A carriage slides along a post and is moved by an M8 screw. Your part holds the screw's nut and closes the carriage's open side.

Datum: the screw's axis, level with the carriage's underside; x points to the post. The post's near face is at x = 24.5 and is 14 mm wide. The carriage is 13 mm high. Its two cheeks have inner faces at y = ±7.2 and start at x = 16. Two 2.9 mm tapping screws come through slots in the +y cheek at x = 20.3, at heights of 3.3 and 9.7 mm, with 8 mm of thread left for you; the slots allow 0.3 mm of adjustment each way in x. The nut is a standard one, 13 mm across flats and 6.8 mm high. It must not turn, and it carries up to 27 N in either direction. Play against the post should be about 0.1 mm. One a year.

The nut pushes both ways, so it sits in a slot between a 3 mm floor and a 3 mm roof, with 0.2 mm to spare in height. The slot is 13.3 mm across flats and open on the +y side, where the nut slides in. Powder-printed nylon needs no support under that roof.

The round part is 24 mm in diameter, which leaves over 5 mm of wall beside the nut's flats. A 9 mm hole clears the screw.

A tail reaches between the cheeks and ends at x = 24.4, 0.1 mm short of the post. It lies against the screwed cheek and clears the other by 0.2 mm. Two 2.3 mm pilot holes, 9.5 mm deep, take the screws. At 27 N each must hold 27 x 20.3 / 6.4 = 86 N along its slot, by clamping alone, which is to be tested. Fillets of 4 mm join tail and round.

CAD program (OpenSCAD, mm):

```openscad
// Nut holder. Takes the lift's nut between a floor and a roof, and closes the carriage round the post.
//
// The origin is on the screw's axis, 171 mm below the carriage's underside.

$fn = 96;

PILOT_29 = 2.3;
PLAY = 0.2;
LEAD_IN = 0.4;
NUT_H = 6.8;
ROD_D = 8;
POST_X0 = 24.5;
POST_T = 14;
HEAD_Z0 = 171;
HEAD_Z1 = 184;
HOLDER_D = 24;
NUT_POCKET = 13.3;
NUT_FLOOR = 3;
HOLDER_SCREWS = [[20.3, 174.3], [20.3, 180.7]];
GIB_PLAY = 0.1;
FILLET_R = 4;
eps = 0.01;

SLIDE_Y = POST_T / 2 + PLAY;
NUT_Z = HEAD_Z0 + NUT_FLOOR + PLAY;

tail = POST_X0 - GIB_PLAY;

// A hole from the origin down along -z, with a lead-in chamfer if asked.
module bore(d, depth, lead = 0) {
    translate([0, 0, -depth])
        cylinder(d = d, h = depth + eps);
    if (lead > 0)
        translate([0, 0, -lead])
            cylinder(r1 = d / 2, r2 = d / 2 + lead + eps, h = lead + eps);
}

module plan() {
    // rounds the inner corners where the tail meets the disc
    offset(r = -FILLET_R) offset(delta = FILLET_R) {
        circle(d = HOLDER_D);
        translate([0, PLAY - SLIDE_Y])
            square([tail, 2 * SLIDE_Y - PLAY]);
    }
}

module nut_pocket() {
    rotate(30)
        circle(r = NUT_POCKET / 2 / cos(30), $fn = 6);
    translate([-NUT_POCKET / 2, 0])
        square([NUT_POCKET, HOLDER_D]);
}

difference() {
    translate([0, 0, HEAD_Z0])
        linear_extrude(HEAD_Z1 - HEAD_Z0)
            plan();

    // M8 nut, 13 across flats, slid in from the +y side
    translate([0, 0, NUT_Z - PLAY])
        linear_extrude(NUT_H + PLAY)
            nut_pocket();

    translate([0, 0, HEAD_Z1])
        bore(ROD_D + 1, HEAD_Z1 - HEAD_Z0 + eps, LEAD_IN);

    for (p = HOLDER_SCREWS)
        translate([p[0], SLIDE_Y, p[1]])
            rotate([-90, 0, 0])
                bore(PILOT_29, 9.5);
}
```
